Design the piece that joins a customer's suction hose to the chip extraction block of a small mill. Datum: the block's outer face and the axis of its port.

- Port: 25 mm bore, 10.5 mm deep, then a 20 mm passage. An M4 set screw enters from the side, 5 mm inside the face.
- Hose: plain cuff, 38 mm outside, pushed in and pulled off by hand, without tools.
- The block's underside is 28 mm below the axis; nothing may hang lower, because clamps on the bed pass beneath.
- The hose must be able to leave in any turned position, and must not pull the piece out of the block.
- Dry chips of plastic, circuit board and light metal.
- 200 a year.

Everything here is round, and 200 a year doesn't pay for a mould, so I turn it from acetal, which is light and smooth inside.

The hose end is a taper, from 38.6 mm at the mouth to 37.4 mm after 24 mm. A 38 mm cuff slides in about 12 mm and wedges there, and variations in the cuff only change how deep it goes. Outside, this end is 48 mm across, 4 mm clear of the block's underside level.

A cone leads the bore down to 20 mm, the same as the passage, so chips meet only a 0.5 mm gap at the joint. The spigot is 24.9 mm across and 10 mm long. A groove round its middle, 4.2 mm wide, takes the set screw's tip: the piece can be turned before the screw is tightened and can't be pulled out after. Under the groove the wall is still 1.65 mm.

The 30 mm neck gives the lathe a grip for boring the hose end.

The part in build123d (millimetres):

```python
"""Extraction socket."""

from build123d import *

LEAD_IN = 0.5
HOOD_PORT = 25
HOOD_PASSAGE = 20
HOOD_SPIGOT = HOOD_PORT - 0.1
HOOD_SPIGOT_L = 10
HOOD_GROOVE_D, HOOD_GROOVE_W = HOOD_SPIGOT - 1.6, 4.2  # in the middle of the spigot, for its set screw
SOCKET_PROFILE = [(HOOD_SPIGOT / 2, -HOOD_SPIGOT_L), (HOOD_SPIGOT / 2, 0), (15, 0), (15, 50), (24, 64), (24, 90)]  # radius, length
SOCKET_BORE = [(19.3, 90), (18.7, 66), (HOOD_PASSAGE / 2, 52), (HOOD_PASSAGE / 2, -HOOD_SPIGOT_L)]  # the cuff of a 38 mm hose wedges in its taper


def turned(profile, mode=Mode.ADD):
    """Revolves an outline of (radius, z) about z."""
    with BuildSketch(Plane.XZ) as outline:
        Polygon(*profile, align=None)
    revolve(outline.sketch, Axis.Z, mode=mode)


def across(size, middle=0):
    return middle - size / 2, middle + size / 2


with BuildPart() as socket:
    turned(SOCKET_PROFILE + SOCKET_BORE)
    chamfer(socket.edges().filter_by(GeomType.CIRCLE).group_by(Axis.Z)[0].sort_by(SortBy.RADIUS)[-1], LEAD_IN)
    chamfer(socket.edges().filter_by(GeomType.CIRCLE).group_by(Axis.Z)[-1].sort_by(SortBy.RADIUS)[0], LEAD_IN)
    low, high = across(HOOD_GROOVE_W, -HOOD_SPIGOT_L / 2)
    turned([(HOOD_GROOVE_D / 2, low), (HOOD_PORT, low), (HOOD_PORT, high), (HOOD_GROOVE_D / 2, high)], Mode.SUBTRACT)

result = socket.part
```
